The shaft carries one propeller of a small quadcopter, which hangs below its bearings. Heights are from the underside of the lower bush, z up.

- Bushes: bore 1.54 mm, at 0 to 1.5 and 7.7 to 9.2.
- Gear: acetal, bore 1.44 mm, pressed on from below, from 1.7 to 7.05. The gear's foot may run on the lower bush.
- Lift of 0.4 N goes to the underside of the upper bush. Total end play: 0.25 mm.
- Propeller hub: square bore of 1.16 mm from -1.1 down to its floor at -5.0, with ribs that narrow it to 1.01 mm. The owner pushes it on by hand.
- Torque: 9 mN m at start; up to 11,500 rpm.
- Damp air; 200,000 a year.

The bushes fix the diameter at 1.5 mm, with 0.04 mm of play. Lift needs a shoulder under the upper bush, and the gear needs one to stop against. One collar does both: 2.6 mm across and 0.6 mm thick, from 7.05 to 7.65. With the 0.2 mm under the gear this makes the 0.25 mm of end play. A knurl under the gear keeps it from slipping. At start the gear pushes round the shaft's surface with 9 / 0.75 = 12 N. On a plain round only the friction of a 0.06 mm press would carry this, and acetal slackens with time. The knurl is straight, from 3 to 6, and 1.6 mm over its 20 crests, which bite (1.6 - 1.44) / 2 = 0.08 mm into the gear's bore.

The lower end is a square of 1.1 mm, which drives the hub positively and lets its ribs grip. At start the twist gives 9 / (0.208 x 1.1³) = 33 MPa, little for this steel. The square stops 0.8 mm below the lower bush, so the bush always runs on full round.

A pointed foot leads both gear and hub on. The top stands 0.3 mm past its bush.

Stainless 304 resists damp without plating. Cold heading forms square and collar from wire, with no bar turned away to make a collar. The knurl is rolled on afterwards.

CAD program (CadQuery, mm):

```python
"""Rotor shaft. z = 0 lies 0.1 mm below the underside of the lower bush."""

import math

import cadquery as cq

SHAFT_D, SHAFT_SQUARE, COLLAR_D, COLLAR_H = 1.5, 1.1, 2.6, 0.6
BUSH_L = 1.5
UPPER_BUSH = 7.8
RISE = 0.05
GEAR_TOP = UPPER_BUSH - RISE - COLLAR_H
HUB_FOOT, HUB_TOP = -5.7, -1
HUB_FLOOR = 0.8
KNURL_D, KNURL, KNURL_CRESTS, KNURL_GROOVE = 1.6, (3.1, 6.1), 20, 0.15  # straight, under the gear: width over the crests, and its two ends

SHAFT_FOOT, SQUARE_TOP, SHAFT_TOP = HUB_FOOT + HUB_FLOOR, HUB_TOP + 0.3, UPPER_BUSH + BUSH_L + 0.3


def shaft_profile():
    """A collar under the upper bush, a band for the knurl, and a point that leads the gear and the hub on."""
    r = SHAFT_D / 2
    return [(0, SHAFT_FOOT), (r - 0.35, SHAFT_FOOT), (r, SHAFT_FOOT + 0.4),
            (r, KNURL[0]), (KNURL_D / 2, KNURL[0]), (KNURL_D / 2, KNURL[1]), (r, KNURL[1]), (r, GEAR_TOP), (COLLAR_D / 2, GEAR_TOP),
            (COLLAR_D / 2, GEAR_TOP + COLLAR_H), (r, GEAR_TOP + COLLAR_H), (r, SHAFT_TOP - 0.3), (r - 0.2, SHAFT_TOP), (0, SHAFT_TOP)]


shaft = cq.Workplane("XZ").polyline(shaft_profile()).close().revolve(360, (0, 0, 0), (0, 1, 0))

# the grooves between the knurl's crests
grooves = (
    cq.Workplane("XY", origin=(0, 0, KNURL[0]))
    .polarArray(KNURL_D / 2, 0, 360, KNURL_CRESTS)
    .polygon(4, KNURL_GROOVE * math.sqrt(2))
    .extrude(KNURL[1] - KNURL[0])
)
shaft = shaft.cut(grooves)

around_square = (
    cq.Workplane("XY", origin=(0, 0, SHAFT_FOOT))
    .rect(2 * SHAFT_D, 2 * SHAFT_D)
    .rect(SHAFT_SQUARE, SHAFT_SQUARE)
    .extrude(SQUARE_TOP - SHAFT_FOOT)
)
shaft = shaft.cut(around_square)

result = shaft
```
